Between the two limbs of a small climbing robot sits one servo that swings a limb sideways. Its housing hangs from the pitch joint.

Datum: swing shaft in the servo's top face, Z up, X toward the motor. Case: x = −6 to 17, 12 wide, 17.5 deep; ear stubs 0.8 long with undersides at z = −6.5. A seal and cover, 27 × 16, take over from z = −15.9 down.

The pitch axis runs along X at y = 27.5, z = −11. A flat arm, 9.6 wide, lies on the outer side of the plane x = −10.5 and runs from that axis to y = 10. A 2 mm screw at y = 14 enters 7 mm past the plane. The pitch horn's hub, 7 mm round, stands from the plane to x = −8.3. The pitch servo's boss reaches x = −8 and its housing x = −5, with corners sweeping 11.1 mm round the axis.

Pitch torque 0.09 N m, proof 0.27. Two a year.

The housing has to hold a servo and pass pitch torque into a flat arm beside it. I print both jobs as one resin piece, deck up, so the ear ledges need no supports.

The servo sits in a 27 × 16 × 15.9 mm box with 1.85 mm walls, down to 1.05 mm at the ends above the ledges. A lug 13 mm high reaches out to the arm. A 9.9 mm channel with 1.2 mm lips locates the arm, and a 2 mm tongue carries an eye round the horn's hub. Eye and screw are 13.5 mm apart, so at proof load each takes 270/13.5 = 20 N.

The tongue clears the pitch servo's boss by 0.5 mm. A gusset thickens the lug round the screw, giving a blind pilot 7.6 mm deep, and begins 11.8 mm from the pitch axis, outside the sweep of the corners. The tongue is the weak section: where it leaves the lug, 20 × 10.5/(2 × 13²/6) is about 4 MPa. The space below is cut clear for the seal and cover. A round bead runs down one end wall.

The model, in build123d:

```python
"""Swing housing. In the swing servo's frame: the pitch axis runs along X, at Y = SWING_X."""

from build123d import *

CASE_L, CASE_W, CASE_H, CASE_NOSE = 23, 12, 17.5, 6
EAR_L = 0.8
EAR_Z = -6.5
CASE_X = CASE_L / 2 - CASE_NOSE
HORN_HUB_D = 7
HORN_TOP = 7
HORN_T = 1.5
HORN_L = 13.5
HORN_BACK = HORN_TOP - HORN_T
FIT = 0.15
LEAD_IN = 0.4
M2_PILOT = 1.7
BOX_L, BOX_W, BOX_R = 27, 16, 0.6
SKIRT_H, GASKET_T, GASKET_SQUEEZE = 0.8, 1, 0.2
CUP_T = 7
BOX_END = CASE_X + BOX_L / 2
BOX_H = CASE_H - SKIRT_H - (GASKET_T - GASKET_SQUEEZE)
PITCH_DECK = -5
SWING_X, SWING_DECK = 27.5, 11
ARM_L = 17.5
ARM_W = 9.6
LUG_FROM, LUG_H, LUG_T, LUG_PILOT, LIP_H, TONGUE_T = 10.5, 13, 5, 7.6, 1.2, 2
BEAD_D, BEAD_L = 3.4, 13.5
GUSSET_FROM, GUSSET_T, GUSSET_TO = 11.8, 8.5, 3
UP = (Align.CENTER, Align.CENTER, Align.MIN)
DOWN = (Align.CENTER, Align.CENTER, Align.MAX)


def servo_box():
    with BuildPart(mode=Mode.PRIVATE) as box:
        with BuildSketch():
            with Locations((CASE_X, 0)):
                RectangleRounded(BOX_L, BOX_W, BOX_R)
        extrude(amount=-BOX_H)
    return box.part


def servo_room(above=0.0):
    """The way for a servo through its housing, with ledges for the stubs of its ears."""
    with BuildPart(mode=Mode.PRIVATE) as room:
        with Locations((CASE_X, 0, 0)):
            Box(CASE_L + 2 * FIT, CASE_W + 2 * FIT, CASE_H, align=DOWN)
        with Locations((CASE_X, 0, EAR_Z)):
            Box(CASE_L + 2 * (EAR_L + FIT), CASE_W + 2 * FIT, above - EAR_Z, align=UP)
        with BuildSketch(Plane.XY.offset(-LEAD_IN)):
            with Locations((CASE_X, 0)):
                Rectangle(CASE_L + 2 * (EAR_L + FIT), CASE_W + 2 * FIT)
        with BuildSketch():
            with Locations((CASE_X, 0)):
                Rectangle(CASE_L + 2 * (EAR_L + FIT), CASE_W + 2 * (FIT + LEAD_IN))
        loft()
    return room.part


face = PITCH_DECK - HORN_BACK
with BuildPart() as housing:
    add(servo_box())
    # Round bead down the end wall
    with Locations((BOX_END - BOX_L, 0)):
        Cylinder(BEAD_D / 2, BEAD_L, align=DOWN)
    fillet(housing.faces().filter_by(Plane.XY).sort_by_distance((BOX_END - BOX_L, 0, -BEAD_L))[0].edges().filter_by(GeomType.CIRCLE), BOX_R)
    # Lug and gusset that carry the pitch arm
    with BuildSketch(Plane.XY.offset(-SWING_DECK)):
        Polygon((face - LIP_H, BOX_W / 2 + LEAD_IN), (face + LUG_T / 2 + BOX_R, BOX_W / 2 - BOX_R),
                (GUSSET_TO, BOX_W / 2 - BOX_R), (face + GUSSET_T, SWING_X - GUSSET_FROM), (face + LUG_T, SWING_X - GUSSET_FROM),
                (face + LUG_T, SWING_X - LUG_FROM), (face - LIP_H, SWING_X - LUG_FROM), align=None)
    extrude(amount=LUG_H / 2, both=True)
    # Tongue with an eye round the hub of the pitch horn: eye and screw carry the pitch torque
    with BuildSketch(Plane.YZ.offset(face)):
        with Locations((SWING_X, -SWING_DECK)):
            Circle(LUG_H / 2)
            Rectangle(LUG_FROM, LUG_H, align=(Align.MAX, Align.CENTER))
    extrude(amount=TONGUE_T)
    with Locations(Pos(face, SWING_X, -SWING_DECK) * Rot(0, -90, 0)):
        CounterSinkHole(HORN_HUB_D / 2 + FIT, HORN_HUB_D / 2 + FIT + LEAD_IN, TONGUE_T, 90)
    # Channel that locates the arm
    with Locations(Pos(face, SWING_X - HORN_L, -SWING_DECK) * Rot(0, -90, 0)):
        Box(ARM_W + 2 * FIT, ARM_L, LIP_H, align=UP, mode=Mode.SUBTRACT)
        Hole(M2_PILOT / 2, LUG_PILOT)
    # Room beside the lug for the gasket and the cover
    with Locations((CASE_X, 0, -BOX_H)):
        Box(BOX_L + 2 * LEAD_IN, BOX_W + 2 * LEAD_IN, CUP_T, align=DOWN, mode=Mode.SUBTRACT)
    add(servo_room(), mode=Mode.SUBTRACT)

result = housing.part
```
